Rear body of a servo motor, round the brake and the rear bearing. Distances run back from the front joint; angles from horizontal, seen from the front.

- Frame: 59.5 square, corners open from 19 off the axis; bore 55, O-ring 53 × 1; 3 × 8 dowel at 240°, circle 60.6.
- Four M3 through screws, circle 60.6 from 30°, washers seated at 35.5.
- Brake: 48 across, seated at 30, three M3 × 16 from behind, circle 40 from 15°; its front plate is 50 across, and a spigot on its back, 27.8 across and 1.6 long, centres it in the bearing bore.
- Bearing 28 × 8 from 32.3, sliding, with 1.2 behind for a spring.
- Encoder seat at 44: 43.8 across; three M2.5, circle 38 from 75°; 2.5 dowels at 45° and 225°.
- Cover: bore 49, O-ring 47 × 1, four M3, circle 60.6 from 60°.
- Brake socket 17 × 19, 6.9 spigot: 31.5 above the axis, 10.6 back, 8.7 left, turned 13°, its front end to the left; two M2, at the front right and rear left corners of 12.4 × 14.4; O-ring 9 × 1 beneath.
- 84 N, 1.6 N m; dust-tight and proof against water jets (IP65); 50,000 yearly.

Bosses, pockets and a slanted socket pad on one body call for a die casting, in A380. The outside has 0.8° of draft, and a slide in the die forms the pad.

A 2.5 mm end wall divides brake from encoder. The bearing stands in a boss with walls of about 3 mm. The front spigot, the brake's seat and the bearing bore are turned in one setting, so they share an axis; the rear spigot is turned from the other side.

The wall is too thin for screws, so bosses rise from it: three for the brake's screws, whose heads sink 3.2 mm from the rear, and three 7 mm high for the encoder's blind M2.5 threads. The frame screws' heads lie in pockets 8.5 mm deep, at 30°, which leaves the places at 60° free for the cover's screws. The socket's pad swells into the corner channel as a tapered boss, because the socket's outer corner overhangs there.

The model, in CadQuery:

```python
"""Brake housing. Z = 0 is the front joint, with Z forward and Y up, so distances back from the joint are negative.
HOUSING_Z and BRAKE_AT count from the face of the motor's flange, 77 ahead of the joint."""

from math import cos, radians, sin, tan
import cadquery as cq

BODY = 59.5  # across the flats of the frame
FLAT = 19  # from the middle of a flat to its corner channel
CHANNEL_R = 5.5
EDGE_R = 0.6
DRAFT = 0.8  # outside of the die castings
CORE_DRAFT = 2
STOCK = 0.5  # left on the castings for machining
LEAD_IN = 0.4
BRACKET_L = 18
FRAME_L = 59
HOUSING_L = 44
FRAME_Z = -BRACKET_L
HOUSING_Z = FRAME_Z - FRAME_L
SCREW_CIRCLE = 60.6
FRAME_SCREW_ANGLE, COVER_SCREW_ANGLE = 30, 60  # two pinwheels of four
M3_CLEAR, M3_TAP_DEPTH, M3_DRILL_DEPTH = 3.4, 6, 8
DOWEL_D, DOWEL_L, DOWEL_ANGLE = 3, 8, 240
PIN_DOWEL_D = 2.5
FIT, COVER_FIT = 0.04, 0.2  # play of a spigot in a turned and in a moulded bore
PRESS = 0.02
SPIGOT_L = 3
GROOVE_W = 1.3
GROOVE_DEPTH = 0.8
GROOVE_LAND = 0.8
COVER_GROOVE_DEPTH = 0.75  # in the moulded bore
FLANGE = 60
CAST_R = 0.8
STATOR_D = 55
POCKET_DEPTH, POCKET_R = 8.5, 3.5
PAD_TOP, PAD_SIDES, PAD_L, PAD_R, PAD_MARGIN = 31.5, (-18.2, 10.3), 15, 2, 0.2
BOSS_R, BOSS_L, BOSS_DEPTH, BOSS_TAPER = 3.2, 13, 7.5, 13  # under the socket's outer corner
LAND_L, LAND_EDGE, LAND_R, LAND_H = 6, -28, 4, 0.7  # on the channel's floor, below the boss
HOUSING_ROOM_D, HOUSING_DRAFT, END_WALL, END_HOLE = 50.8, 1, 2.5, 19
REAR_BEARING = (12, 28, 8)  # 6001
HOUSING_BOSS_D, SCREW_BOSS_D, BRAKE_SEAT, ENCODER_BOSS_H = 33, 6.5, 30, 7
MOUNT_BOSS_D, MOUNT_SINK_D, MOUNT_SINK = 8.5, 6, 3.2
BRAKE_SEAT_D, PLATE_ROOM_D, PLATE_ROOM_DEPTH = 48.6, 51.2, 3.5
LEAD_HOLE = 7
BRAKE_CIRCLE = 41.5
MOUNT_CIRCLE = 40
MOUNT_ANGLE = 15
COVER_D = 53
COVER_WALL = 2
COVER_BORE = COVER_D - 2 * COVER_WALL
ENCODER_CIRCLE = 38
ENCODER_SCREW_ANGLE = 75
ENCODER_TAP_DEPTH, ENCODER_DRILL_DEPTH = 6.2, 7.2
ENCODER_DOWEL_ANGLE = 45
HOLDER_D = 44
BRAKE_AT = (-87.6, -8.7, 13)
BRAKE_BASE = (17, 19, 3.7)
BRAKE_SCREWS = (12.4, 14.4)


def polar(r, angle):
    return r * cos(radians(angle)), r * sin(radians(angle))


def circle_of(d, count, start):
    return [polar(d / 2, start + k * 360 / count) for k in range(count)]


def corners(size):
    return [(i * size[0] / 2, j * size[1] / 2) for i, j in ((1, -1), (-1, 1), (1, 1), (-1, -1))]


def lean(depth, angle):
    return depth * tan(radians(angle))


def half_section(*points):
    """A section to revolve about Z, from (diameter, z) points."""
    return cq.Workplane("XZ").polyline([(d / 2, z) for d, z in points]).close()


def drafted(x, y, size, r, z, height):
    """Four rounded squares drawn up from the plane z, a quarter turn apart, narrowing by the draft angle."""
    square = cq.Sketch().rect(size, size).vertices().fillet(r)
    core = cq.Workplane("XY", origin=(x, y, z)).placeSketch(square).extrude(height, taper=DRAFT)
    cores = core
    for angle in (90, 180, 270):
        cores = cores.union(core.rotate((0, 0, 0), (0, 0, 1), angle))
    return cores


def slab(top, thickness, points, rounded, r):
    """A level slab below y = top, from (x, z) points, with some of its corners rounded."""
    middle = top - thickness / 2
    return (
        cq.Workplane("XZ", origin=(0, top, 0))
        .polyline(points)
        .close()
        .extrude(thickness)
        .edges("|Y")
        .filter(lambda e: any((e.Center() - cq.Vector(x, middle, z)).Length < 0.01 for x, z in rounded))
        .fillet(r)
    )


def drilling(d, depth, core=None, drilled=None):
    """A blind hole from z = 0 downward: d to depth, then the tap drill with its point."""
    core, drilled = core or d, drilled or depth
    thread = [(d, -depth), (core, -depth)] if core < d else []
    return half_section((0, 0), (d, 0), *thread, (core, -drilled), (0, -drilled - lean(core / 2, 31))).revolve()


def spigot(bore, z, way, play=FIT, depth=GROOVE_DEPTH):
    """Outline of a spigot with its O-ring groove, from the joint face at z to the tip."""
    d, root = bore - play, bore - 2 * depth
    steps = [(d, 0), (d, GROOVE_LAND), (root, GROOVE_LAND), (root, GROOVE_LAND + GROOVE_W), (d, GROOVE_LAND + GROOVE_W),
             (d, SPIGOT_L - LEAD_IN), (d - LEAD_IN, SPIGOT_L)]
    return [(size, z + way * run) for size, run in steps]


def channels(z, flat, height):
    """The four corner channels, from the plane z."""
    return drafted(flat + 12, flat + 12, 24, CHANNEL_R, z, height)


def screw_pockets(z, r, height):
    """Room for the heads of the frame screws, open to the flat and the channel."""
    x, y = polar(SCREW_CIRCLE / 2, FRAME_SCREW_ANGLE)
    return drafted(x - r + 6, y - r + 6, 12, r, z, height)


def is_ear_edge(edge):
    """The long edges between the flats and the channels."""
    center = edge.Center()
    return edge.Length() > 40 and max(abs(center.x), abs(center.y)) > BODY / 2 - 0.8


FRAME_SCREWS = circle_of(SCREW_CIRCLE, 4, FRAME_SCREW_ANGLE)
COVER_SCREWS = circle_of(SCREW_CIRCLE, 4, COVER_SCREW_ANGLE)
DOWEL_AT = polar(SCREW_CIRCLE / 2, DOWEL_ANGLE)
MOUNT_SCREWS = circle_of(MOUNT_CIRCLE, 3, MOUNT_ANGLE)
ENCODER_SCREW_POINTS = circle_of(ENCODER_CIRCLE, 3, ENCODER_SCREW_ANGLE)
ENCODER_DOWELS = circle_of(ENCODER_CIRCLE, 2, ENCODER_DOWEL_ANGLE)


def seat(at, height, origin_z):
    """The plane that a connector stands on, in a piece whose origin lies at origin_z."""
    along, across, turn = at
    return cq.Plane((across, height, along - origin_z), (-sin(radians(turn)), 0, cos(radians(turn))), (0, 1, 0))


BRAKE_PAD = seat(BRAKE_AT, PAD_TOP, HOUSING_Z)
BRAKE_SOCKET_SCREWS = corners(BRAKE_SCREWS)[2:]
SOCKET_DEPTHS = [(3.7, 4.4), (4.8, 6.8)]  # tapped and drilled: one stays blind over the sealed room, one runs out into a frame screw's hole
PLATE_ROOM = [(PLATE_ROOM_D + 2 * LEAD_IN, SPIGOT_L), (PLATE_ROOM_D, SPIGOT_L - LEAD_IN), (PLATE_ROOM_D, -PLATE_ROOM_DEPTH), (BRAKE_SEAT_D, -PLATE_ROOM_DEPTH - 3)]


def socket_boss():
    """The pad swells out under the socket's outer corner, and tapers away into the channel's wall."""
    x, y = corners(BRAKE_SCREWS)[0]
    middle = x + BOSS_R - BOSS_L / 2
    upper, lower = lean(-2 * STOCK, BOSS_TAPER), lean(BOSS_DEPTH, BOSS_TAPER)
    return (
        cq.Workplane(BRAKE_PAD)
        .workplane(offset=2 * STOCK)
        .moveTo(middle, y)
        .slot2D(BOSS_L - 2 * upper, 2 * (BOSS_R - upper))
        .workplane(offset=-2 * STOCK - BOSS_DEPTH)
        .moveTo(middle, y)
        .slot2D(BOSS_L - 2 * lower, 2 * (BOSS_R - lower))
        .loft()
    )


def housing_casting():
    back, tip = -HOUSING_L - STOCK, SPIGOT_L + STOCK
    floor = -HOUSING_L + END_WALL
    left, right = PAD_SIDES
    rear_edge, side = BRAKE_BASE[0] / 2 + PAD_MARGIN, BRAKE_BASE[1] / 2 + PAD_MARGIN
    toe, heel, knee = ((p.x, p.z) for p in map(BRAKE_PAD.toWorldCoords, [(-rear_edge, side), (-rear_edge, -side), (0, -side)]))
    casting = (
        cq.Workplane("YX", origin=(0, 0, STOCK))
        .rect(BODY, BODY)
        .extrude(STOCK - back, taper=DRAFT)
        .cut(channels(back, FLAT - lean(STOCK - back, DRAFT), STOCK - back))
    )
    casting = casting.edges().filter(is_ear_edge).fillet(EDGE_R)
    casting = casting.cut(screw_pockets(back, POCKET_R + lean(POCKET_DEPTH, DRAFT), POCKET_DEPTH + STOCK))

    # pad of the brake socket, with its boss
    plan = [(right, STOCK), (right - 1, -PAD_L), (toe[0] + lean(-PAD_L - toe[1], BRAKE_AT[2]), -PAD_L), toe, heel, knee, (left, STOCK)]
    pad = slab(PAD_TOP + 2 * STOCK, 4, plan, [heel, toe, (right - 1, -PAD_L)], PAD_R)
    casting = casting.union(pad).union(socket_boss())

    # a low, rounded land on the channel's floor
    corner = (LAND_EDGE + lean(LAND_L + STOCK, CORE_DRAFT), -LAND_L)
    land = slab(FLAT + 2 * LAND_H, 4 * LAND_H, [(-FLAT, STOCK), (-FLAT, -LAND_L), corner, (LAND_EDGE, STOCK)], [corner], LAND_R)
    land_top = cq.Plane((0, FLAT + LAND_H, 0), (1, 0, 0), (0, 1, -lean(1, CORE_DRAFT)))
    casting = casting.union(land.cut(cq.Workplane(land_top).rect(2 * FLANGE, 2 * FLANGE).extrude(10)))

    # spigots for the frame and the cover
    casting = casting.union(cq.Workplane("XY").circle(STATOR_D / 2 + STOCK).extrude(tip))
    casting = casting.union(
        cq.Workplane("XY", origin=(0, 0, -HOUSING_L))
        .circle(COVER_BORE / 2 + STOCK)
        .circle(HOLDER_D / 2 - STOCK)
        .extrude(-SPIGOT_L - STOCK)
    )

    # room of the brake, with the bearing boss and six screw bosses
    boss_top, boss_d = -BRAKE_SEAT + STOCK, HOUSING_BOSS_D + 2 * STOCK
    room = half_section(
        (0, tip), (HOUSING_ROOM_D, tip), (HOUSING_ROOM_D - 2 * lean(tip - floor, HOUSING_DRAFT), floor),
        (boss_d, floor), (boss_d - 2 * lean(boss_top - floor, CORE_DRAFT), boss_top), (0, boss_top),
    ).revolve()
    for angle, width, height in ((0, MOUNT_BOSS_D, boss_top - floor), (ENCODER_SCREW_ANGLE - MOUNT_ANGLE, SCREW_BOSS_D, ENCODER_BOSS_H)):
        room = room.cut(
            cq.Workplane("XY", origin=(0, 0, floor))
            .polarArray(BRAKE_CIRCLE / 2, angle, 360, 3)
            .rect(12, width)
            .extrude(height, taper=CORE_DRAFT)
        )
    room = (
        room.edges()
        .filter(lambda e: e.BoundingBox().zmin < floor + 0.1 and e.BoundingBox().zmax < -BRAKE_SEAT + 1)
        .fillet(CAST_R)
    )
    return casting.cut(room.rotate((0, 0, 0), (0, 0, 1), MOUNT_ANGLE))


far, back, floor = 2 * FLANGE, -HOUSING_L, -HOUSING_L + END_WALL
bore, rear_tip = REAR_BEARING[1], -HOUSING_L - SPIGOT_L
housing = housing_casting()

# turned from the front: spigot, seat of the brake, bearing seat
housing = housing.cut(
    half_section((far, 0), *spigot(STATOR_D, 0, 1), *PLATE_ROOM, (BRAKE_SEAT_D, -BRAKE_SEAT), (bore + 2 * LEAD_IN, -BRAKE_SEAT),
                 (bore, -BRAKE_SEAT - LEAD_IN), (bore, floor), (END_HOLE, floor), (END_HOLE, back - 1), (0, back - 1), (0, SPIGOT_L + 1),
                 (far, SPIGOT_L + 1)).revolve()
)

# turned from the rear: spigot of the cover, seat of the encoder
housing = housing.cut(
    half_section((far, back), *spigot(COVER_BORE, back, -1, COVER_FIT, COVER_GROOVE_DEPTH), (HOLDER_D + 2 * LEAD_IN, rear_tip),
                 (HOLDER_D, rear_tip + LEAD_IN), (HOLDER_D, back), (0, back), (0, rear_tip - 1), (far, rear_tip - 1)).revolve()
)

# seat of the brake socket, with the hole for its leads
housing = housing.cut(cq.Workplane(BRAKE_PAD).circle(FLANGE / 2).extrude(2))
housing = housing.cut(cq.Workplane(BRAKE_PAD).circle(LEAD_HOLE / 2).extrude(-12))
for (x, y), (thread, drilled) in zip(BRAKE_SOCKET_SCREWS, SOCKET_DEPTHS):
    housing = housing.cut(drilling(2, thread, 1.6, drilled).val().moved(BRAKE_PAD.location * cq.Location((x, y, 0))))

housing = housing.cut(cq.Workplane("XY").pushPoints(FRAME_SCREWS).circle(M3_CLEAR / 2).extrude(-HOUSING_L))
housing = housing.cut(drilling(DOWEL_D - PRESS, DOWEL_L / 2 + 1.4, 2.8, DOWEL_L / 2 + 1.5).translate((*DOWEL_AT, 0)))

# the brake is screwed from the rear, and two dowels locate the encoder
housing = housing.cut(
    cq.Workplane("XY", origin=(0, 0, back)).pushPoints(MOUNT_SCREWS).circle(M3_CLEAR / 2).extrude(HOUSING_L - BRAKE_SEAT + 1)
)
housing = housing.cut(
    cq.Workplane("XY", origin=(0, 0, back + MOUNT_SINK)).pushPoints(MOUNT_SCREWS).circle(MOUNT_SINK_D / 2).extrude(-MOUNT_SINK - SPIGOT_L - 1)
)
housing = housing.cut(
    cq.Workplane("XY", origin=(0, 0, back)).pushPoints(ENCODER_DOWELS).circle((PIN_DOWEL_D - PRESS) / 2).extrude(END_WALL + 1)
)
for points, hole in (
    (COVER_SCREWS, drilling(3, M3_TAP_DEPTH, 2.5, M3_DRILL_DEPTH)),
    (ENCODER_SCREW_POINTS, drilling(2.5, ENCODER_TAP_DEPTH, 2.05, ENCODER_DRILL_DEPTH)),
):
    for x, y in points:
        housing = housing.cut(hole.rotate((0, 0, 0), (1, 0, 0), 180).translate((x, y, back)))

result = housing
```
